The first axis of a robot is driven through a hollow reducer. This gear turns the reducer's input sleeve, once for every three turns of the motor's pinion.

Heights count from the sleeve's shoulder, which is 180 mm across.
- The sleeve's seat is 150.015 mm in diameter and 35 mm long. It carries a 12 x 8 x 28 mm key, sunk by 5 mm and centred at 18 mm.
- The pinion has 32 teeth of module 2.5, from height 10 to 37 mm, at a centre distance of 160 mm.
- Three crank gears turn round the shoulder. Their tops are 1 mm below it, and they cover radii from 90.5 to 213 mm.
- A fixed roof lies at 42 mm.
- The pinion gives 24 N m, and 60 N m at peak. The gear runs at up to 1,230 rpm, in grease, in both directions.
- 100 are needed a year.

A 3:1 ratio with 32 teeth means 96 teeth. At module 2.5 the pitch diameters are 240 and 80 mm, which gives the 160 mm centre distance.

The teeth are 24 mm wide, from 11 to 35 mm, so the pinion overlaps them at both ends. A hub of 176 mm diameter stands on the shoulder and lifts the toothed disc 12 mm clear of the crank gears. Its radius of 88 mm also stays inside theirs. The roof is 7 mm away.

At peak the gear carries 180 N m, or 1,500 N at the pitch circle. The root stress is about 1,500 / (24 x 2.5 x 0.44) = 57 MPa. Wear matters more, so the gear is 16MnCr5, turned, broached, hobbed and case-hardened. The teeth are cut 0.125 mm thin, to leave backlash and room for growth in hardening.

The bore is ground last, to 149.97 mm. The gear is shrunk on with 0.045 mm of interference, so the key isn't hammered when the drive reverses.

The model, in build123d:

```python
"""Centre gear. The sleeve's shoulder, from which the heights count, lies at z = 350."""

import math
from collections import namedtuple
from build123d import *

Key = namedtuple("Key", "shaft w h sunk length tight", defaults=(0,))  # DIN 6885; the hub is ground so much under size (over, if negative)
Gear = namedtuple("Gear", "module teeth z0 z1")
Reducer = namedtuple("Reducer", "d flange pilot spigot height carrier bore sun gears case_holes case_screw out_holes out_screw ratio")


def polar(radius, angle):
    return radius * math.cos(math.radians(angle)), radius * math.sin(math.radians(angle))


def circle(d, count, start=None):
    return [polar(d / 2, (180 / count if start is None else start) + k * 360 / count) for k in range(count)]


def on_z(z, way=1, x=0, y=0):
    return Plane((x, y, z), (1, 0, 0), (0, 0, way))


PRESS = 0.03
BACKLASH = {0.8: 0.04, 1.25: 0.04, 2: 0.1, 2.5: 0.125, 3: 0.1, 6: 0.15}
WAIST = Reducer(520, 75, 440, 20, 150, 400, 152, 180, 20, circle(485, 24), 16, circle(350, 18), 16, 67)
WAIST_Z = 160  # the waist reducer's output face
TURRET_Z = WAIST_Z + WAIST.height
CENTRE_GEAR = Gear(2.5, 96, 361, 385)
SLEEVE_KEY = Key(150, 12, 8, 5, 28, PRESS)
SUN_TOP = TURRET_Z + WAIST.spigot + WAIST.gears
CENTRE_BLANK = [(150, SUN_TOP), (176, SUN_TOP), (176, CENTRE_GEAR.z0), (245, CENTRE_GEAR.z0), (245, CENTRE_GEAR.z1), (150, CENTRE_GEAR.z1)]
CUT = Mode.SUBTRACT


def eased(outline, edge=0.5):
    """A turned outline with a lead-in chamfer on each square outside corner."""
    points = [Vector(d / 2, z) for d, z in outline]
    sense = sum(a.cross(b).Z for a, b in zip(points, points[1:] + points[:1]))
    out = []
    for a, b, c in zip(points[-1:] + points[:-1], points, points[1:] + points[:1]):
        u, v = b - a, c - b
        square = abs(u.dot(v)) < 1e-6 and u.cross(v).Z * sense > 0 and b.X > 0 and min(u.length, v.length) > 2.5 * edge
        out += [b - u.normalized() * edge, b + v.normalized() * edge] if square else [b]
    return [(2 * p.X, p.Y) for p in out]


def polygon(points, radii=0):
    """A flat face; radii is one radius for all corners, or {corner: radius}."""
    sense = sum(a[0] * b[1] - a[1] * b[0] for a, b in zip(points, [*points[1:], points[0]]))
    with BuildSketch() as sketch:
        Polygon(*(points if sense > 0 else points[::-1]), align=None)
        if isinstance(radii, dict):
            for k, radius in radii.items():
                fillet(sketch.vertices().sort_by_distance((*points[k], 0))[0], radius)
        elif radii:
            fillet(sketch.vertices(), radii)
    return sketch.sketch


def between(xs, ys, radius=0):
    return polygon([(xs[0], ys[0]), (xs[1], ys[0]), (xs[1], ys[1]), (xs[0], ys[1])], radius)


def turned(outline, plane=Plane.XY, mode=Mode.ADD):
    half = Plane(plane.origin, plane.x_dir, -plane.y_dir) * polygon([(d / 2, z) for d, z in outline])
    return revolve(half, Axis(plane.origin, plane.z_dir), mode=mode)


def keyway_top(key):
    return key.shaft / 2 + key.h - key.sunk + 0.3


def keyway(key, z0, z1):
    extrude(on_z(z0) * between((0, keyway_top(key)), (-key.w / 2, key.w / 2)), z1 - z0, mode=CUT)


def half_tooth(module, teeth, radius):
    """Half the angle that an involute tooth of 20 degrees covers at this radius."""
    pitch, pressure = module * teeth / 2, math.radians(20)
    roll = math.acos(min(1, pitch * math.cos(pressure) / radius))
    return math.degrees((math.pi * module / 2 - BACKLASH[module]) / (2 * pitch) + math.tan(pressure) - pressure - math.tan(roll) + roll)


def tooth_gap(gear):
    m, n = gear.module, gear.teeth
    root, tip = m * (n / 2 - 1.25), m * (n / 2 + 1.05)
    low = max(root, m * n / 2 * math.cos(math.radians(20)))
    with BuildSketch() as gap:
        with BuildLine():
            sides = [[polar(r, way * (180 / n - half_tooth(m, n, r))) for r in (root, low, (low + tip) / 2, tip)] for way in (1, -1)]
            for side in sides:
                ThreePointArc(*side[1:])
                if low > root:
                    Line(*side[:2])
            Line(sides[0][0], sides[1][0])
            Polyline(sides[0][3], (tip + m, 0), sides[1][3])
        make_face()
        if m > 3 and low > root:  # the hob leaves a coarse pinion's roots round
            fillet(gap.vertices().group_by(Axis.X)[0], 0.55 * m)
    return gap.sketch


def bored(blank, key):
    return [(d - key.tight * (d == key.shaft), z) for d, z in blank]


def hob(gear):
    with BuildPart(mode=Mode.PRIVATE) as gap:
        extrude(on_z(gear.z0 - 1) * tooth_gap(gear), gear.z1 - gear.z0 + 2, dir=(0, 0, 1))
    add([Rot(0, 0, (k + 0.5) * 360 / gear.teeth) * gap.part for k in range(gear.teeth)], mode=CUT)


blank = CENTRE_BLANK
gear = CENTRE_GEAR
key = SLEEVE_KEY

ends = [z for _, z in blank]
with BuildPart() as piece:
    turned(eased(bored(blank, key)))
    keyway(key, min(ends), max(ends))
    hob(gear)

result = piece.part
```
